Fingers and grit must be kept off a roller chain under a rail cart. The guard has to go on from below, with axle and chain in place.

Datum: the axle's centre, in the chain's middle plane. The axle is 65 mm thick. The chain runs 83 mm out round it, and 56 mm out round a shaft 312 mm ahead, which shifts ±8.5 mm for tensioning. That shaft ends 35 mm outboard.

Two frame bars have their undersides 102 mm up. Each has an M6 thread 58 mm outboard, at 212 and 412 mm ahead. A frame rib stands 70 mm outboard. The cart's deck covers all this, 169 mm up. The gearbox hangs from a plate whose underside is 90 mm up; it begins 20 mm inboard, reaches from 187 to 437 mm ahead and shifts with the shaft. A separate inner wall, 60 mm inboard, will be welded to the guard and close the rear part as far as the gearbox. Stay within 100 mm below the axle. 40 a year.

A pan that is open at the top can be lifted over the chain from below. It has an outer wall, two ends and a floor, folded from one piece of 1.5 mm DC01.

The outer wall lies 44 mm outboard, about 8 mm past the shaft's end. The floor is 92 mm down and clears the chain by 8 mm. A 75 mm slot, open upward, lets the wall pass the axle with 5 mm on each side.

Above the axle the slot alone would let fingers in: it is open there, 75 mm wide and 52 mm high, and the chain turns about 33 mm behind it. So a cover plate is screwed over it from outside once the guard is up. For this the wall has two 5.4 mm holes, 46 mm ahead of the axle and behind it, and 45 mm up. They take M4 clinch nuts, pressed in from the inside while the blank is flat, and lie 8.5 mm from the slot's edge, where such a nut needs about 7 mm.

The cover is a piece of its own, asked of the inner wall's designer: 1.5 mm sheet, 110 mm wide, from the axle's centre up to the rim, with two 4.5 mm holes to match. It is hollowed to a radius of 37.5 mm, which leaves 5 mm round the axle. To pass over the axle it is lifted until its top is 118 mm up, and the deck leaves room for that. The inner wall has the same slot, so it is to get the same holes and a second cover.

Even so, the guard doesn't keep all fingers off. A hand can still reach over the open top, and fingers can get in ahead of the gearbox and under it, where no inner wall stands, so the cart's designer is asked for a sign on each side of the cart that says to unplug it before reaching under.

Forward of the axle the wall rises to the frame bars and turns outward as a 24 mm ear. Two M6 screws through it hold the whole guard. The ear must reach the bar 412 mm ahead, so the front end stands at 430, well clear of the chain at any tension.

The blank is laser-cut. Gaps of 3 mm at the corners keep the bends from tearing each other. Free edges are broken by 0.25 mm. The floor's inner edge is broken over its whole length: the 202 mm of it ahead of the inner wall stay free and would be sharp to a hand, and behind them the break does the weld no harm.

CAD program (build123d, mm):

```python
"""Chain guard. A pan round the axle: its outer wall, both ends, its floor, and an ear that is screwed under the frame bars.

The origin is the axle's centre in the middle of the outer wall's sheet, 44 mm outboard of the chain's middle plane; x points to the rear, y up, z inboard.
"""

import math
from build123d import *

EDGE_BREAK = 0.25  # on the free cut edges of pieces that are too long to tumble
M6_HOLE = 6.6
BODY_D = 65
AXIS_H = 90
MOTOR_BASE = (170, 250, 12)
BEARER_PITCH = 200
ROLLER_PITCH = 15.875
ROLLER_LINKS = 64
SPROCKET_TEETH = (19, 30)
CASE_W = 104
CASE_T = 1.5
CASE_ENDS = (-430, 100)
CASE_FLOOR = -92
CASE_TOP = 85
CASE_EAR, CASE_EAR_END, CASE_SCREW, CASE_SLOT = 24, -190, 14, BODY_D + 10
COVER_HOLES, CLINCH_HOLE = ((-46, 45), (46, 45)), 5.4  # M4 clinch nuts hold the cover that closes the slot above the axle
X, Y, Z = Vector(1, 0, 0), Vector(0, 1, 0), Vector(0, 0, 1)


def at(origin, z_dir=Z, x_dir=None):
    """A place whose z axis points along z_dir."""
    return Plane(origin=origin, z_dir=z_dir, x_dir=x_dir or (Y if abs(Vector(z_dir).X) > 0.5 else X)).location


def bent_section(points, thickness, radius):
    """The section of a bent strip, from the corners of its middle line."""
    with BuildSketch() as section:
        with BuildLine():
            FilletPolyline(*points, radius=radius + thickness / 2)
        trace(line_width=thickness)
    return section.sketch


def cut_edges(part, thickness):
    """The outline of a bent sheet, on both its sides."""
    def across(edge):
        return math.isclose(edge.length, thickness, abs_tol=1e-4)

    return [edge for face in part.faces() if any(map(across, face.edges())) for edge in face.edges() if not across(edge)]


SPROCKET_RS = [ROLLER_PITCH / 2 / math.sin(math.pi / teeth) for teeth in SPROCKET_TEETH]


def roller_chain_layout():
    """The sprockets' distance and the chain's pins, with the axle at the origin and the gearbox toward -x."""
    (small, large), half, lean = SPROCKET_RS, ROLLER_LINKS // 2, 0
    for _ in range(6):
        wraps = [teeth * (90 + way * lean) / 360 for teeth, way in zip(SPROCKET_TEETH, (-1, 1))]  # pitches in half of each wrap
        run = (half - sum(wraps)) * ROLLER_PITCH
        lean = math.degrees(math.atan2(large - small, run))
    distance = math.hypot(run, large - small)
    upper = [Vector(large, 0).rotate(Axis.Z, 360 * k / SPROCKET_TEETH[1]) if k < wraps[1]
             else Vector(large, (k - wraps[1]) * ROLLER_PITCH).rotate(Axis.Z, 90 + lean) if k < half - wraps[0]
             else Vector(-small, 0).rotate(Axis.Z, 360 * (k - half) / SPROCKET_TEETH[0]) - X * distance for k in range(half + 1)]
    return distance, [*upper, *(Vector(pin.X, -pin.Y) for pin in upper[-2:0:-1])]


SPROCKET_DISTANCE, ROLLER_PINS = roller_chain_layout()
CASE_EAR_Y, CASE_GAP = AXIS_H + MOTOR_BASE[2] - CASE_T / 2, 2 * CASE_T  # the gap frees the bends at each corner
CASE_HOLES = [s * BEARER_PITCH / 2 - SPROCKET_DISTANCE for s in (-1, 1)]


def axle_slot():
    """Open at the top, so that the guard goes on from below."""
    with BuildSketch() as slot:
        with Locations((0, CASE_TOP / 2)):
            SlotCenterToCenter(CASE_TOP, CASE_SLOT, rotation=90)
    return slot.sketch


front, rear = CASE_ENDS
with BuildPart() as guard:
    with BuildSketch(Plane.XZ.offset(-CASE_TOP)):
        add(bent_section([(front, CASE_W), (front, 0), (rear, 0), (rear, CASE_W)], CASE_T, CASE_T))
    extrude(amount=CASE_TOP - CASE_FLOOR - CASE_GAP)
    for line, end in (([(CASE_FLOOR, CASE_W), (CASE_FLOOR, 0), (0, 0)], rear - CASE_GAP), ([(0, 0), (CASE_EAR_Y, 0), (CASE_EAR_Y, -CASE_EAR)], CASE_EAR_END)):
        with BuildSketch(Plane.YZ.offset(front + CASE_GAP)):
            add(bent_section(line, CASE_T, CASE_T))
        extrude(amount=end - front - CASE_GAP)
    extrude(axle_slot(), amount=CASE_T, both=True, mode=Mode.SUBTRACT)
    chamfer([edge for edge in cut_edges(guard, CASE_T) if edge.center().Z < CASE_W - CASE_T or edge.center().X < 0], EDGE_BREAK)  # but for the rear end's inner edges, where the inner wall is welded on
    with Locations(*[at((x, CASE_EAR_Y, -CASE_SCREW), Y) for x in CASE_HOLES]):
        Hole(M6_HOLE / 2)
    with Locations(*COVER_HOLES):
        Hole(CLINCH_HOLE / 2)

result = guard.part
```
